- Lower skin of a curved rack for five hand pipettes. They hang from the upper skin, so this one carries little.
- Datum: the beam's centre line, an arc of 295 mm radius sweeping 53°, in the plane where both skins meet. The upper skin is 41 mm wide there. At 0° the beam meets a round 41 mm boss on the column.
- Along the arc lies a metal core, 16 mm wide and 6 mm thick, centred on the plane. Under it, over the first 34 mm, runs a hinge blade 9.5 mm wide, down to 13 mm below the plane.
- Handles hang at 6, 16.5, 27, 37.5 and 48°, on the arc's inner side. Each is 30 mm wide with a round back that comes to 10.5 mm from the centre line.
- 2.9 x 16 mm tapping screws enter from below at 11.25, 21.75, 32.25, 42.75 and 52.8°, and need 7.5 mm of grip in the upper skin.
- 150 a year, no mould; wiped with ethanol.

Five notches, a curve and a domed end would make a costly mould for 150 a year. The shell is laser-sintered in PA12, then smoothed and painted. Its hollow is open at the top, so the powder runs out.

The outside continues the column's boss: 41 mm wide and 19.5 mm deep, with 17 mm rounded edges.

Inside, a channel 18 mm wide clears the core by 1 mm a side. It is 14 mm deep, which leaves 1 mm under the hinge blade.

Each notch is cut through the full depth to 10.5 mm from the centre line. Its flanks clear the handle's round back by about 0.5 mm, then flare outward to guide it in. The wall left between notch and channel is 1.5 mm, enough where no pipette hangs on it.

Five 10 mm bosses rise to the core's underside, so the screws clamp the core between the skins. Each head sits in a 6.2 mm counterbore under 2.5 mm of material, which gives the screw its 7.5 mm of grip above the core.

CAD program (build123d, mm):

```python
"""Rack shell bottom. The origin is on the rack's hinge pin, z up: the centre line starts at (-5.5, 0, -21), runs toward -x and curves toward -y."""

from functools import cache
from build123d import *

CUT = Mode.SUBTRACT
Z = Vector(0, 0, 1)
BOTH = (1, -1)
RACK_R, RACK_W, RACK_H, RACK_DROP, RACK_START, RACK_SWEEP, RACK_STEP = 295, 41, 39, 21, 5.5, 53, 10.5
RACK_PLACES = [6 + RACK_STEP * k for k in range(5)]
RACK_SCREWS = [min(a + RACK_STEP / 2, RACK_SWEEP - 0.2) for a in RACK_PLACES]
CORE_T = 6
HOOK_W, HOOK_FLOOR, HOOK_LIP, HOOK_WALL, NOTCH_Y = 14, 18, 22, 29, -10.5


def facing(point, way):
    return Plane(point, z_dir=way).location


def rods(points, way, d, length, mode=Mode.ADD):
    with Locations(*(facing(Vector(p) + way * length / 2, way) for p in points)):
        Cylinder(d / 2, length, mode=mode)


def holes(points, way, d, depth):
    rods(points, way, d, depth, CUT)


def outline(corners):
    """A face from (x, y) or (x, y, radius) corners."""
    with BuildSketch() as face:
        with BuildLine():
            FilletPolyline([c[:2] for c in corners], radius=[c[2] if c[2:] else 0 for c in corners], close=True)
        make_face()
    return face.sketch


def along_rack(angle):
    """A frame on the beam's curved centre line; -y is the side on which the pipettes hang."""
    return Pos(-RACK_START, -RACK_R, -RACK_DROP) * Rot(Z=angle) * Pos(0, RACK_R)


def rack_strip(width, start, end):
    with BuildSketch() as strip:
        SlotArc(CenterArc((-RACK_START, -RACK_R), RACK_R, 90 + start, end - start, mode=Mode.PRIVATE), width)
    return Pos(Z=-RACK_DROP) * strip.sketch


@cache
def rack_beam():
    with BuildPart() as saddle:
        for y, z, size in ((3, 8, (38, 30, 6)), (11, HOOK_WALL, (23, 14, 4))):
            with BuildSketch(Plane((0, y, z))):
                RectangleRounded(*size)
        loft()
        fillet(saddle.edges().group_by(Axis.Z)[-1], 1.5)
    with BuildPart() as notch:  # takes the handle; the finger hook drops into a pocket behind a lip
        extrude(outline([(-24, -22), (24, -22), (13, -17, 9), (8, NOTCH_Y, 8), (-8, NOTCH_Y, 8), (-13, -17, 9)]), RACK_H, both=True)
        with BuildSketch(Plane.XY.offset(HOOK_FLOOR)):
            SlotCenterPoint((0, NOTCH_Y), (0, 7.5), HOOK_W)
        extrude(amount=RACK_H)
    with BuildPart() as lip:
        extrude(Plane.YZ * outline([(NOTCH_Y, 16), (NOTCH_Y + 4, 16), (NOTCH_Y + 4, HOOK_LIP, 1), (NOTCH_Y, HOOK_LIP, 2.5)]), HOOK_W / 2, both=True)
    with BuildSketch(Plane.YZ) as section:
        RectangleRounded(RACK_W, RACK_H, 17)
    with BuildPart() as dome:
        revolve(split(section.sketch, Plane.XZ, Keep.BOTTOM, mode=Mode.PRIVATE), Axis.Z, 180)
    with BuildPart() as beam:
        revolve(along_rack(0) * section.sketch, Axis((-RACK_START, -RACK_R, 0), Z), RACK_SWEEP)
        add(along_rack(RACK_SWEEP) * dome.part)
        with Locations(*map(along_rack, RACK_PLACES)):
            add(saddle.part)
            add(notch.part, mode=CUT)
            add(lip.part)
        extrude(rack_strip(18, -2, RACK_SWEEP + 0.5), 14, both=True, mode=CUT)
        points = [along_rack(a).position for a in RACK_SCREWS]
        for s in BOTH:
            rods([p + s * CORE_T / 2 * Z for p in points], s * Z, 10, 13)
        holes([p + 12 * Z for p in points], -Z, 2.3, 12)
        holes(points, -Z, 3.2, 6)
        holes([p - 5.5 * Z for p in points], -Z, 6.2, RACK_H)
    return beam.part


result = split(rack_beam(), Plane.XY.offset(-RACK_DROP), Keep.BOTTOM)
```
